This piece closes the underside of a folding drone's tail and carries the lower ends of both rear arm hinges. Sizes in mm: x from the centreline, y back from the rotors' centre, z up from the ground.

- Hull: underside at z 7, flanks at x ±23.5, bevelled at the foot from ±23.1 at z 11 to ±20.9 at z 7. Screw bosses for 1.7 mm screws at (±4.5, 58) and (±15.1, 71.3). A driver must reach two more screws at (±8, 70).
- Hinges: axes at (±33.5, 64), bearing face at z 10.3. A 3 mm pin enters from below; its 5.5 x 1.5 head seats at z 8.
- Arms: open 33.9° behind abeam, fold 122.8° forward. A sprung cam with two radial lobes, 2.8 to 4.3 from the axis and 0.75 high, must hold them against their stops. The open arm's rear flank needs its stop here, 11 along the arm and 5.2 off its axis.
- Two rubber feet at (±15.5, 61): shoulder at z 3, stem 3.4, 2.25 long to its barb.
- Folded front legs stand from y 81.

Rotor lift puts 0.39 N·m on each hinge. We need 50,000 a year.

The hinge faces, cam grooves and feet all need shape on one thin plate, so it is moulded in PC-ABS, parted at the face that lies on the hull. The plate is 1.2 mm thick, from z 5.8 to 7, and a jaw rises from each side to z 10.3.

The jaws are pocketed from above to walls of 1.2 to 1.3 mm, except for a 12 mm seat round the pin and the corner under the stop. A horn behind each jaw carries that stop, a buttress 4.2 mm high set to the arm's flank. The horn ends at y 80.5, short of the folded leg. Left solid, corner and horn would be 4.5 mm thick, and 8.7 mm through the buttress: beside such thin walls they would sink and hold voids, and pull the stop and the hinge face out of true. So they are cored from below to walls of about 1.3 mm, up into the buttress, with the 12 mm seat left whole. A rib between the two cores stands under the buttress's inner wall and takes the arm's push. Between the seat and the jaw's flank the mould's steel is a tongue only about 0.8 mm thick and 3.2 mm high, so that core is an insert that can be replaced.

The grooves are 1.15 mm deep and lie 3.5° beyond each end of the swing, so the lobes never bottom and the spring keeps pushing the arm against its stop. The pin has a 3.06 mm hole and a 6 mm counterbore. Each foot snaps through a 2.2 mm floor in a cup that hangs down to z 3. Two 4.4 mm holes let the driver through.

The part in build123d (millimetres):

```python
"""Tail plate."""

import math
from build123d import *

DRAFT = 0.7
CORNER = 0.6
SMALL_CORNER = 0.5
BOSS, PILOT, CLEAR, SPOT = 4.0, 1.35, 1.9, 3.6  # for 1.7 thread-forming screws: boss, pilot, clearance, room for the head
ROTOR_X = ROTOR_Y = 126.5
REAR_PIVOT = (33.5, 64)
REAR_JAW = 10.3
REAR_REACH = math.dist(REAR_PIVOT, (ROTOR_X, ROTOR_Y))
REAR_ANGLE = math.degrees(math.atan2(ROTOR_Y - REAR_PIVOT[1], ROTOR_X - REAR_PIVOT[0]))
REAR_FOLD = -122.8
NECK = 5.2
PIN_D = 3
PIN_SEAT = 2.3
PIN_PLAY = 0.06
CAM_SEAT_D = 12
CAM_RISE, LOBE, LOBE_TIP, LOBE_RAMP = 0.75, (2.8, 4.3), 6, 15  # radial lobes, which run in silicone grease: half angle at the tip, and degrees more for each mm
DETENT_LEAD, GROOVE_DEPTH = 3.5, 1.15  # each groove lies this many degrees beyond its stop, so that the spring holds the arm against it
REAR_ARM = [(0, -NECK), (11, -NECK, 6), (19, -6.7, 8), (REAR_REACH - 6, -6.7), (REAR_REACH - 6, 6.7), (19, 6.7, 8), (11, NECK, 6), (0, NECK)]
REAR_FLARE = math.degrees(math.atan2(REAR_ARM[-3][1] - NECK, REAR_ARM[-3][0] - REAR_ARM[-2][0]))
FOOT_HEIGHT = 3
FLOOR = 7
WAIST = 23.5
TAIL_TOWERS = [(s * 8, 70) for s in (1, -1)]
TAIL_PLATE_SCREWS, TAIL_PLATE_FOOT = [(s * x, y) for s in (1, -1) for x, y in ((4.5, 58), (15.1, 71.3))], 5.8
BELLY_FEET, BELLY_FOOT_STEM, FOOT_WALL = [(s * 15.5, 61) for s in (1, -1)], 3.4, 2.2
CUT = Mode.SUBTRACT


def outline(corners, z=0.0, inset=0.0):
    """A closed outline at height z through corners (x, y, radius), moved in by inset."""
    if sum(a[0] * b[1] - a[1] * b[0] for a, b in zip(corners, [*corners[1:], corners[0]])) < 0:
        corners = corners[::-1]
    points, turns, edges = [Vector(c[0], c[1], z) for c in corners], [], []
    for k, (point, corner) in enumerate(zip(points, corners)):
        into, out = (point - points[k - 1]).normalized(), (points[(k + 1) % len(points)] - point).normalized()
        half = math.atan2(into.cross(out).Z, into.dot(out)) / 2
        left, convex = Vector(-(into + out).Y, (into + out).X).normalized(), math.copysign(1, half)
        point = point + left * (inset / math.cos(half))
        radius = max(corner[2] - inset * convex, 0.2) if len(corner) > 2 and corner[2] else 0
        run = radius * math.tan(abs(half))
        turns.append((point - into * run, point + left * (convex * radius * (1 / math.cos(half) - 1)), point + out * run))
    for turn, following in zip(turns, [*turns[1:], turns[0]]):
        if (turn[0] - turn[2]).length > 1e-6:
            edges.append(Edge.make_three_point_arc(*turn))
        edges.append(Edge.make_line(turn[2], following[0]))
    return Wire(edges)


def rect(x0, x1, y0, y1, radius=0.0):
    return [(x0, y0, radius), (x1, y0, radius), (x1, y1, radius), (x0, y1, radius)]


def flipped(corners):
    return [(-c[0], *c[1:]) for c in corners[::-1]]


def both(half):
    """A whole outline from its +x half."""
    return [*half, *(c for c in flipped(half) if c[0])]


def lean(height, draft=DRAFT):
    return abs(height) * math.tan(math.radians(draft))


def tiers(corners, *levels):
    """A solid through one outline at several levels (z, inset): drafts and chamfers."""
    return Solid.make_loft([outline(corners, z, inset) for z, inset in levels], ruled=True)


def slab(corners, z0, z1, inset=0.0, draft=DRAFT):
    """An outline extruded from z0 to z1, narrowing by its draft on the way."""
    if not draft:
        return Solid.extrude(Face(outline(corners, z0, inset)), (0, 0, z1 - z0))
    return tiers(corners, (z0, inset), (z1, inset + lean(z1 - z0, draft)))


def spun(profile, at=(0, 0)):
    """A profile of (radius, z) revolved about an upright axis."""
    face = Face(Wire.make_polygon([(at[0] + r, at[1], z) for r, z in profile]))
    return Solid.revolve(face, 360, Axis((*at, 0), (0, 0, 1)))


def drum(at, *levels):
    """A round solid through levels (z, diameter)."""
    return spun([(0, levels[0][0]), *((d / 2, z) for z, d in levels), (0, levels[-1][0])], at)


def rod(at, z0, z1, d):
    return drum(at, (z0, d), (z1, d))


def boss(at, root, tip, d=BOSS):
    """A drafted boss, d across at its tip."""
    return drum(at, (root, d + 2 * lean(tip - root)), (tip, d))


def hole(at, mouth, floor, d=PILOT, lead=0.3):
    """A blind hole with a lead-in; a deep one has draft, and is d across 2.5 mm below its mouth."""
    way, deep = math.copysign(1, floor - mouth), abs(floor - mouth) > 3.5 * d
    wider, narrower = (2 * lean(length, 0.55) * deep for length in (2.5 - lead, abs(floor - mouth) - 2.5))
    return drum(at, (mouth - way * 0.1, d + 2 * lead + 0.2), (mouth + way * lead, d + wider), (floor, d - narrower))


def counterbore(at, mouth, seat, d=SPOT):
    """Room for a screw's head and its driver, drafted."""
    return boss(at, mouth, seat, d)


def floor_of(room):
    return room.faces().group_by(Axis.Z)[0]


def rounded(room, face_of, radius=CORNER):
    """The room in a moulding, with a radius all round its floor or its ceiling."""
    room = room.solid()
    return room.fillet(radius, face_of(room).edges())


def pair(*solids):
    """These, and their like on the other side."""
    return [*solids, *(s.mirror(Plane.YZ) for s in solids)]


def lobes(inner, outer, top, tip, wider=0.0):
    """Two radial wedges along y, from z = top down to tip; their flanks touch along their whole length."""
    sections = []
    for z, draw_in in ((top, 0), (tip, 0.1)):
        spread = math.tan(math.radians(LOBE_TIP + wider + LOBE_RAMP * (z + CAM_RISE)))
        sections.append(outline([(s * y * spread, y) for s, y in ((-1, inner + draw_in), (1, inner + draw_in), (1, outer - draw_in), (-1, outer - draw_in))], z))
    wedge = Solid.make_loft(sections, ruled=True)
    return [wedge, wedge.rotate(Axis.Z, 180)]


def cam_grooves(at, angle, fold, z):
    """Grooves for the hinge's cam: a pair for the open arm, a pair for the folded."""
    lead = math.copysign(DETENT_LEAD, fold)
    return [groove.moved(Location((*at, z), (0, 0, a))) for a in (angle - lead, angle + fold + lead) for groove in lobes(LOBE[0] - 0.3, LOBE[1] + 0.4, 0.1, -GROOVE_DEPTH, DETENT_LEAD)]


def foot_wells():
    return [drum(at, (FLOOR + 0.1, 10.4), (FOOT_HEIGHT + FOOT_WALL, 6.6)) for at in BELLY_FEET]


jaw = [(23.5, 53.5, 1), (41.6, 56.5, 7), (41.6, 75, 4), (23.5, 75.5, 1)]
horned = [*jaw[:2], (41.6, 74, 0), (43.8, 76.8, 1.5), (40.2, 80.5, 1.5), (33.8, 80.5, 1.5), (28.8, 75.5, 0), jaw[3]]  # short of the folded front leg
flare = Location((*REAR_PIVOT, REAR_JAW), (0, 0, REAR_ANGLE)) * Location((*REAR_ARM[-2][:2], 0), (0, 0, REAR_FLARE))
buttress, buttress_core = (Solid.make_loft([outline([(-1.6, 0.8), (0.7, -0.03), (3.5, -0.03), (3.5, back), (-1.6, back + 3)], z, inset) for z, inset, back in levels], ruled=True).moved(flare)
                           for levels in (((-0.1, 0, 4.5), (4.2, 0.06, 2)), ((-1.7, 1.28, 4.8), (2.9, 1.34, 2.7))))
# cores from below, bevelled at their tips; the rib between them stands under the buttress's inner wall
corner_plan = [(40.4, 62.3, 0.4), (40.4, 71.4, 0.4), (33.5, 78.4, 0.4), (31.3, 76.2, 0.4), (31.3, 68), (36, 62.3)]
horn_plan = [(40.4, 73.1, 0.4), (40.4, 74.5), (42.1, 76.7, 0.4), (39.65, 79.2, 0.4), (34.4, 79.2, 0.4)]
corner_core, horn_core = (tiers(plan, (TAIL_PLATE_FOOT - 0.1, 0), (REAR_JAW - 1.6, lean(3)), (REAR_JAW - 1.3, lean(3) + 0.3)) for plan in (corner_plan, horn_plan))
corner_core = corner_core.cut(boss(REAR_PIVOT, REAR_JAW, TAIL_PLATE_FOOT - 1, CAM_SEAT_D)).solid()  # it leaves the pin's seat whole
solid = [boss(REAR_PIVOT, FLOOR, REAR_JAW + 1, CAM_SEAT_D), slab(rect(30, 45, 61, 78), FLOOR, REAR_JAW + 1)]
under_hull = rounded(slab(rect(-WAIST - 0.04, WAIST + 0.04, 50, 80), FLOOR, REAR_JAW, draft=-DRAFT), floor_of)  # it leaves a radius at each jaw's root
with BuildPart() as plate:
    add(tiers(both([(0, 52.6), *((*c[:2], c[2] * (c[0] > 30)) for c in horned)]), (TAIL_PLATE_FOOT, 0.4), (TAIL_PLATE_FOOT + 0.4, 0.02), (FLOOR, 0)))
    add(pair(slab(horned, FLOOR, REAR_JAW, 0.05)))
    add(slab(rect(-WAIST - 0.5, WAIST + 0.5, 54.6, 74.5), FLOOR, FLOOR + CORNER) - under_hull)
    add(pair(rounded(slab(jaw, REAR_JAW + 0.1, FLOOR + 0.1, 1.3).cut(*solid), floor_of, SMALL_CORNER)), mode=CUT)
    add(pair(buttress))  # the open arm's stop
    add(pair(corner_core, horn_core, buttress_core), mode=CUT)
    add(pair(counterbore(REAR_PIVOT, TAIL_PLATE_FOOT - 1, REAR_JAW - PIN_SEAT, 6), rod(REAR_PIVOT, FLOOR, REAR_JAW + 1, PIN_D + PIN_PLAY)), mode=CUT)
    for groove in cam_grooves(REAR_PIVOT, REAR_ANGLE, REAR_FOLD, REAR_JAW):
        add(pair(groove), mode=CUT)
    add([drum(at, (TAIL_PLATE_FOOT + 0.1, 14), (4.6, 9.6), (FOOT_HEIGHT, 7.4)) for at in BELLY_FEET])
    add(foot_wells(), mode=CUT)
    add([hole(at, FOOT_HEIGHT, FLOOR, BELLY_FOOT_STEM) for at in BELLY_FEET], mode=CUT)
    add([rod(at, 4, 8, CLEAR) for at in TAIL_PLATE_SCREWS] + [rod(at, 4, 8, 4.4) for at in TAIL_TOWERS], mode=CUT)

result = plate.part
```
